Two gripper jaws must close by equal amounts, though only one is driven. A small lever between them reverses the motion.

Datum: the pivot, a hardened steel pin of 6 mm.

- Two links, one for each jaw, are screwed to opposite ends of the lever, on its rear face. Their shoulder screws have M4 threads 5 mm long; the link eyes are 10 mm across and 4 mm thick.
- Each jaw moves 10 mm, with 45 N in its link.
- The pin's head, 9 mm across, leaves 12.2 mm between itself and the crossbar.
- Nothing may reach more than 19 mm from the pivot, where a cylinder's body begins.
- It swings at every grip, for hours a day, and should need no oiling.
- Quantity: one a year.

Arm length is a compromise between swing and room. With the screws 12 mm from the pivot, 10 mm of jaw travel needs 24.6° each way from the middle. The ends then reach 17 mm, 2 mm short of the cylinder. The 10 mm link eyes also clear the pin's head by 2.5 mm.

Both links load the lever in the same direction, so the pin carries 90 N. Over 6 × 12 mm that is 1.3 MPa on average. The links act about 8 mm behind the middle of the hole, though, and tilt the lever on its pin, so the hole's rear edge carries 1.25 × (1 + 6 × 8 / 12), about 6 MPa. Phosphor bronze bears that on hardened steel without a separate bush; running without oil is to be tested. The pivot hole is 6.03 mm.

The bar is 34 × 12 mm with round ends, and 12 mm thick, which leaves 0.2 mm of end play under the pin's head. Bending beside the pivot hole is 45 × 12 / 252 = 2 MPa, so the width is there for the M4 threads: 4 mm of metal remains at each side. It is milled from flat, with pivot and threads placed from one zero, so that both arms are equal.

The part in FreeCAD (millimetres):

```python
"""Rocker."""

import FreeCAD as App
import Part
from FreeCAD import Vector

SIDES = (-1, 1)
EASY = 0.03
ROCKER_ARM = 12
ROCKER_L = 34
ROCKER_W = 12
ROCKER_T = 12
ROCKER_PIN_D = 6


def drill(shape, d, points, way, depth):
    return shape.cut([Part.makeCylinder(d / 2, depth, p, way) for p in points])


def rounded(length, width):
    r = width / 2
    x = length / 2 - r
    return Part.Face(Part.Wire([
        Part.LineSegment(Vector(-x, -r, 0), Vector(x, -r, 0)).toShape(),
        Part.Arc(Vector(x, -r, 0), Vector(x + r, 0, 0), Vector(x, r, 0)).toShape(),
        Part.LineSegment(Vector(x, r, 0), Vector(-x, r, 0)).toShape(),
        Part.Arc(Vector(-x, r, 0), Vector(-x - r, 0, 0), Vector(-x, -r, 0)).toShape(),
    ]))


arms = [Vector(s * ROCKER_ARM, 0, ROCKER_T) for s in SIDES]
rocker = rounded(ROCKER_L, ROCKER_W).extrude(Vector(0, 0, ROCKER_T))
rocker = drill(rocker, ROCKER_PIN_D + EASY, [Vector(0, 0, ROCKER_T)], Vector(0, 0, -1), ROCKER_T)
rocker = drill(rocker, 4, arms, Vector(0, 0, -1), ROCKER_T)

result = rocker
Part.show(result)
```
